- Closes the top of a prosthetic knee's hydraulic cylinder, guides the rod and clamps the cylinder's loose sleeve.
- Datum: the sleeve's top edge, on the rod axis; heights run upward.
- The barrel has a 29 mm bore, an M30 x 1 thread from 4 to 16.5 mm, then a 31 mm bore up to its top at 21.5 mm.
- Rod: 16 mm. Bought parts to house: a lined bush 16 x 18 x 15, a rod seal 16 x 22 x 4 and a wiper 16 x 22 x 2.6.
- A cover nut with an M34 x 1 thread seats on the barrel's top and needs thread up to 27.5 mm.
- At full bend the rod thickens from 32 mm upward.
- Oil at up to 160 bar below; rain and dust above. Side load on the bush is up to 2.4 kN, and smaller the higher the bush sits.
- 1,500 a year.

Everything here is round and concentric, so it is turned from 7075, with bush seat and seal grooves sharing one axis.

From the oil upward come the seal, the bush and the wiper. The bush starts at 12.5 mm and ends at 27.5, as high as the wiper allows, because height cuts its load. At 2.4 kN it bears 2,400 / (16 x 15) = 10 MPa. Seal and wiper snap into closed grooves of 22 mm, so no extra retaining ring is needed. The top lies at 31.5 mm, 0.5 mm short of the thickened rod.

The lower end face presses on the sleeve. To make sure it does, the wider part above the barrel starts at 21.7 mm and stays 0.2 mm clear of the barrel's top. An O-ring groove at 18 to 20 mm seals in the 31 mm bore. At 160 bar the oil lifts with 554 mm² x 16 MPa = 8.9 kN, which some 9 mm of M30 thread carries. Two 3 mm holes on top take a pin spanner.

CAD program (build123d, mm):

```python
"""Gland."""

import math
from functools import cache
from build123d import *

LINER_D = 29
GLAND_THREAD = 30
MOUTH_D = 31
MOUTH_Z = 200
THREAD_Z = 187.5
ROD_D = 16
PISTON_Z = 162.5
PISTON_LENGTH = 18
BUMPER = 2
BUMPER_GAP = 1
GLAND_PINS = (3, 13.7, 3)
GLAND_Z = PISTON_Z + PISTON_LENGTH + BUMPER + BUMPER_GAP
GLAND_LENGTH, GLAND_FLANGE, GLAND_CROWN, NUT_THREAD = 31.5, 21.7, (32, 28.5), 34
ROD_BUSH, ROD_BUSH_Z, ROD_SEAL, WIPER, WIPER_LIP_D = (ROD_D, 18, 15), 12.5, (22, 3.5, 7.5), (22, 28, 30.6), 19
GLAND_GROOVE = (28.7, 18.1, 20.1)
LOW = (Align.CENTER, Align.CENTER, Align.MIN)
SIDES = (-1, 1)


def half_section(points):
    with BuildSketch(Plane.XZ) as sketch:
        Polygon(*points, align=None)
    return sketch.sketch


def groove(size):
    d, start, end = size
    return half_section([(d / 2, start), (d / 2 + 6, start), (d / 2 + 6, end), (d / 2, end)])


def drilled(d, depth, angle=140):
    """A blind hole down from z = 0, with the drill's point."""
    return half_section([(0, 0), (d / 2, 0), (d / 2, -depth), (0, -depth - d / 2 / math.tan(math.radians(angle / 2)))])


@cache
def hole(d, depth, angle=140):
    with BuildPart() as part:
        revolve(drilled(d, depth, angle))
    return part.part


def turned(outside, inside=None):
    """The half section between an outer and an inner line of (r, z), both given from the same end."""
    return half_section([*outside, *(inside[::-1] if inside else [(0, outside[-1][1]), (0, outside[0][1])])])


GLAND_SHOULDER, GLAND_THREAD_Z = MOUTH_Z + 0.5 - GLAND_Z, THREAD_Z + 1 - GLAND_Z
GLAND = ([(LINER_D / 2 - 0.3, 0), (LINER_D / 2 - 0.05, 0.4), (LINER_D / 2 - 0.05, GLAND_THREAD_Z), (GLAND_THREAD / 2, GLAND_THREAD_Z + 0.55),
          (GLAND_THREAD / 2, GLAND_SHOULDER), (MOUTH_D / 2 - 0.04, GLAND_SHOULDER), (MOUTH_D / 2 - 0.04, GLAND_FLANGE), (NUT_THREAD / 2, GLAND_FLANGE),
          (NUT_THREAD / 2, GLAND_CROWN[1] - 1), (GLAND_CROWN[0] / 2, GLAND_CROWN[1]), (GLAND_CROWN[0] / 2, GLAND_LENGTH - 0.4), (GLAND_CROWN[0] / 2 - 0.4, GLAND_LENGTH)],
         [(ROD_D / 2 + 0.45, 0), (ROD_D / 2 + 0.15, 0.3), (ROD_D / 2 + 0.15, ROD_BUSH_Z), (ROD_BUSH[1] / 2, ROD_BUSH_Z), (ROD_BUSH[1] / 2, WIPER[1] - 0.5),
          (WIPER_LIP_D / 2, WIPER[1]), (WIPER_LIP_D / 2, GLAND_LENGTH)])
GLAND_RELIEF = (GLAND_THREAD - 1.4, GLAND_SHOULDER - 2, GLAND_SHOULDER)

d, radius, depth = GLAND_PINS
with BuildPart() as part:
    revolve(turned(*GLAND))
    revolve(groove(GLAND_RELIEF), mode=Mode.SUBTRACT)
    revolve(groove(GLAND_GROOVE), mode=Mode.SUBTRACT)
    for size, start, end in (ROD_SEAL, WIPER):  # both lie in closed grooves
        with Locations((0, 0, start)):
            Cylinder(size / 2, end - start, align=LOW, mode=Mode.SUBTRACT)
    with Locations(*[(s * radius, 0, GLAND_LENGTH) for s in SIDES]):
        add(hole(d, depth), mode=Mode.SUBTRACT)

result = part.part
```
